Behind the sprung ferrule of a fibre plug, a body must close the housing, back the spring and hold a metal crimp post. From the housing's rear rim, the socket runs 8.65 mm forward to a 3.2 mm square floor (R0.85 corners, widening 0.5° a side toward the rim), and has 2.2 mm tall windows through its side walls, whose outer faces lie 2.235 mm from the axis, with rear edges 3.7 mm forward; the spring (1.9 to 2.7 mm across) and a 1.8 mm barrel tail stop 8.5 mm forward, a 1.4 mm tube passes through, and the grooved post (2.4 mm, bore 1.45 mm) starts 3.25 mm forward, has a knurl 0.75 to 2.25 mm behind the rim and is bare from 2.75 mm behind it, while a soft boot with a 3.5 mm mouth hooks on by a 45° shoulder 1.45 mm behind it. The cord pulls with 50 N, or sideways with 15 N on the sleeve crimped to the post (its middle 5.9 mm behind the rim), V-0 is required, and 2,000,000 are made a year.

The post has to be locked in for good, so the body is V-0 polyamide 6 moulded round it. The plastic fills the post's grooves, which hold it lengthwise, and its knurl (not drawn), which keeps it from turning.

A square spigot fits the socket and can't turn. On each side a lance, joined at its front, carries a barb that catches 0.41 mm behind the window's edge. The slot beside it is 0.45 mm wide, so the lance can fold in far enough to pass. Both barbs together bear on about 1.47 mm², or 34 MPa at 50 N. The lances are about 3 mm tall, more than the windows, so the housing keeps them from splaying.

Two webs tie the front to the post. They widen from 1.0 to 1.7 mm, and their narrow end has 1.77 mm² in all, which means 28 MPa. The side pull of 15 N makes 89 N·mm at the rim, where the brass post, 3.25 mm deep in the socket, takes nearly all of it. The spigot can travel 0.15 mm too far, so that the barbs click in. A 4.1 mm lip holds the boot, with a flat on one side for the gate.

The part in CadQuery (millimetres):

```python
"""Rear body. A square spigot with a barbed lance on each side. The lances are taller than the windows, so the housing's walls prop them against a pull on the cord.
x runs rearward from the spigot's front face, 8.5 mm forward of the housing's rear rim. Constants in _X count from the housing's nose, 20 mm forward of the rim."""

from math import radians, tan
import cadquery as cq

DRAFT = 0.5
INSIDE_R = 0.2
LAND = 0.2
PLAY = 0.1
SLOPE = tan(radians(DRAFT))
FRAME = 4.47
ROOF = FRAME / 2
CATCH_X = 8.6
FERRULE_OUT = 4.95
TIP_X = CATCH_X - 10.4
TRAVEL = 1.0
HOUSING_L = 20.0
WINDOW_X = 14.0
WINDOW_L = 2.3
SOCKET_AF = 3.2
SOCKET_R = 0.85
FLANGE_L = 2.75
TAIL_L = 4.6
BARREL_X = TIP_X + FERRULE_OUT
SPRING_X, SPRING_L = BARREL_X + FLANGE_L, TAIL_L + TRAVEL
OVERTRAVEL, SPIGOT_PLAY, SEAT_L, WEB_W, LANCE_GAP = 0.15, 0.05, 1.1, 1.0, 0.45
WEB_KNEE_W, WEB_ROOT_W, WEB_GAP, KNEE_L = 1.1, 1.7, 0.9, 2.9  # the webs widen toward the post, so that the whole spigot bears a side pull
BARB_TIP_Y, BARB_W, BARB_L = 2.05, 1.9, 2.2
COLLAR_D, COLLAR_L, LIP_D, LIP_L = 3.5, 2.6, 4.1, 1.3
BODY_X, BOOT_X = SPRING_X + SPRING_L, HOUSING_L + OVERTRAVEL
SPIGOT_L = BOOT_X - BODY_X
CRIMP_X = BOOT_X + COLLAR_L
POST_D, POST_BORE_D, POST_IN, CRIMP_L, POST_CHAMFER = 2.4, 1.45, 6.0, 4.0, 0.15  # 3.25 of it lies inside the housing, against side pulls
GROOVE_D, GROOVE_W, GROOVE_START, GROOVE_PITCH, GROOVES = 2.1, 0.7, 0.6, 1.2, 3  # at each end, for plastic and yarn
POST_X, POST_L = CRIMP_X - POST_IN, POST_IN + CRIMP_L
GROOVE_ROWS = (GROOVE_START, POST_L - GROOVE_START - GROOVE_W - (GROOVES - 1) * GROOVE_PITCH)


def turned(*points):
    """A solid of revolution about x, from its half section of (x, diameter) points."""
    return cq.Workplane("XY").polyline([(x, d / 2) for x, d in points]).close().revolve(360, (0, 0, 0), (1, 0, 0))


def tube(d, bore, length):
    return turned((0, bore), (length, bore), (length, d), (0, d))


def square_bar(af, r, length):
    """A rounded square along x that grows from af by the draft."""
    section = cq.Sketch().rect(af, af).vertices().fillet(r)
    return cq.Workplane("YZ").placeSketch(section).extrude(length, taper=-DRAFT)


def make_crimp_post():
    post = tube(POST_D, POST_BORE_D, POST_L)
    post = post.edges("%CIRCLE").edges(cq.selectors.RadiusNthSelector(-1)).chamfer(POST_CHAMFER)
    for row in GROOVE_ROWS:
        for k in range(GROOVES):
            post = post.cut(tube(POST_D, GROOVE_D, GROOVE_W).translate((row + k * GROOVE_PITCH, 0, 0)))
    return post


def rear_body_bore():
    """Room for the guide tube, in line with the post's bore, and a flat gap that parts the two webs, so that no film forms beside it."""
    post, end = POST_X - BODY_X, POST_X + POST_L - BODY_X
    section = cq.Sketch().rect(WEB_GAP, WEB_ROOT_W + PLAY).vertices().fillet(PLAY)
    gap = cq.Workplane("ZY", origin=(post, 0, 0)).placeSketch(section).extrude(post, taper=-DRAFT)
    return gap.union(turned((0, 0), (end, 0), (end, POST_BORE_D), (post, POST_BORE_D), (0, POST_BORE_D + 2 * SLOPE * post)))


end, catch, lip_h = CRIMP_X - BODY_X, WINDOW_X + WINDOW_L - BODY_X, (LIP_D - COLLAR_D) / 2
lip, web, lance, side = end - LIP_L, WEB_W / 2, WEB_W / 2 + LANCE_GAP, (SOCKET_AF - SPIGOT_PLAY) / 2
body = square_bar(2 * side, SOCKET_R, SPIGOT_L).faces("<X").edges().chamfer(LAND)

# Barbs, and the slots that free the lances; behind its knee a lance turns outward, clear of the web
barb = (
    cq.Workplane("XY", origin=(0, 0, -BARB_W / 2))
    .polyline([(catch - BARB_L, 0), (catch, 0), (catch, BARB_TIP_Y), (catch - LAND, BARB_TIP_Y), (catch - BARB_L, side)])
    .close()
    .extrude(BARB_W)
)
slot = (
    cq.Workplane("XY", origin=(0, 0, -ROOF))
    .polyline([(SEAT_L, web), (KNEE_L, WEB_KNEE_W / 2), (catch + LANCE_GAP, WEB_ROOT_W / 2), (catch + LANCE_GAP, ROOF), (catch, ROOF),
               (catch, WEB_ROOT_W / 2 + LANCE_GAP), (KNEE_L, lance), (SEAT_L, lance)])
    .close()
    .extrude(2 * ROOF)
    .edges("|Z").edges("<X or >X").fillet(INSIDE_R)
)
body = body.union(barb).union(barb.mirror("XZ")).cut(slot).cut(slot.mirror("XZ"))

# Collar, with its lip for the boot; a flat on the lip keeps the gate's vestige off the boot
body = body.union(
    turned((SPIGOT_L, 0), (end, 0), (end, COLLAR_D), (lip + lip_h + LAND, LIP_D), (lip + lip_h, LIP_D), (lip, COLLAR_D), (SPIGOT_L, COLLAR_D))
)
body = body.cut(
    cq.Workplane("XY", origin=(lip, COLLAR_D / 2, 0)).box(LIP_L, LIP_D, 2 * ROOF, centered=(False, False, True))
)
body = body.cut(rear_body_bore()).cut(make_crimp_post().translate((POST_X - BODY_X, 0, 0)))

result = body
```
